Each exoskeleton carries two removable batteries, one on either side of its back frame, and one case design must serve both sides. That makes 120 a year.

Heights are from the dock's floor. The dock's sleeve is 40 mm deep and measures 77.3 mm outward from the frame's flat side by 60.6 mm fore and aft, with its two outer corners cut off by 10 mm. The cell pack is 68 × 38 × 255 mm and weighs 1.28 kg; allow 30 mm below it for leads and plug. It is glued to the inside of the case's flat side, with its lower end at height 34.

A 1.6 mm lid closes the bottom, with screw holes 36 mm out from the frame and 25 mm either side of the middle. At height 315 the frame has an M4 thread for a thumb screw, 5 mm behind the pack's middle on both sides. The frame ends at height 323. Indoor use, changed by hand several times a day.

A deep closed box in this number is best printed: PA12 by powder needs neither a mould nor draft.

The case is 77 × 60 mm outside, 0.3 mm clear of the dock's sleeve, with the same cut corners. Walls are 1.6 mm. It is open below, so the cells slide in from there, and ends at height 303, with about 12 mm free above the pack. Two 8 mm posts, joined to the side walls, take the lid's tapping screws in 2.3 mm holes.

A 5 mm thick tab rises at the top to the frame's upper edge for the thumb screw. Turned round for the other side, the case would put a single hole 10 mm from the screw. The tab therefore has a slot 16 mm long, centred on the case, which reaches the screw either way round. It is 6 mm high, which leaves an M4 screw 1 mm up or down, since a print's usual scatter of 0.3% is 0.9 mm at height 315. A slot 4.8 mm high would leave only 0.4 mm, and some cases would miss the thread.

The model, in CadQuery:

```python
"""Battery case. The dock's floor, from which heights are given, lies at z = 237."""

import cadquery as cq

BATTERY_W = 77
BATTERY_Y = (125, 185)
BATTERY_Z = (237, 540)
BATTERY_CHAMFER = 10
CASE_WALL = 1.6
CASE_TAB = 5

BATTERY_MID = sum(BATTERY_Y) / 2
LATCH_SCREW = (BATTERY_MID + 5, BATTERY_Z[1] + 12)


def battery_section(z0, z1, inset=0):
    """Across the pack: x from the frame outward, y about its middle."""
    half, cut = (BATTERY_Y[1] - BATTERY_Y[0]) / 2 - inset, BATTERY_CHAMFER - 0.6 * inset
    end = BATTERY_W - inset
    return (
        cq.Workplane("XY", origin=(0, 0, z0))
        .polyline([(inset, -half), (end - cut, -half), (end, cut - half), (end, half - cut), (end - cut, half), (inset, half)])
        .close()
        .extrude(z1 - z0)
        .edges("|Z and (not <X)")
        .fillet(2)
        .edges("|Z and <X")
        .fillet(1)
    )


CASE_POSTS = [(36, y * 25) for y in (-1, 1)]

z0, z1 = BATTERY_Z
case = battery_section(z0 + CASE_WALL, z1).faces(">Z").edges().chamfer(0.8)
case = case.cut(battery_section(z0, z1 - CASE_WALL, CASE_WALL))

posts = cq.Workplane("XY", origin=(0, 0, z0 + CASE_WALL)).pushPoints(CASE_POSTS)
case = case.union(posts.circle(8 / 2).extrude(20 - CASE_WALL, combine=False))
case = case.cut(posts.circle(2.3 / 2).extrude(12, combine=False))

tab = (
    cq.Workplane("YZ")
    .polyline([(14, z1 - 1), (12, z1 + 20), (-12, z1 + 20), (-14, z1 - 1)])
    .close()
    .extrude(CASE_TAB)
    .edges("|X and >Z")
    .fillet(5)
)
slot = (
    cq.Workplane("YZ")
    .center(0, LATCH_SCREW[1])
    .rect(16, 6)
    .extrude(CASE_TAB)
    .edges("|X")
    .fillet(2.9)
)

result = case.union(tab).cut(slot)
```
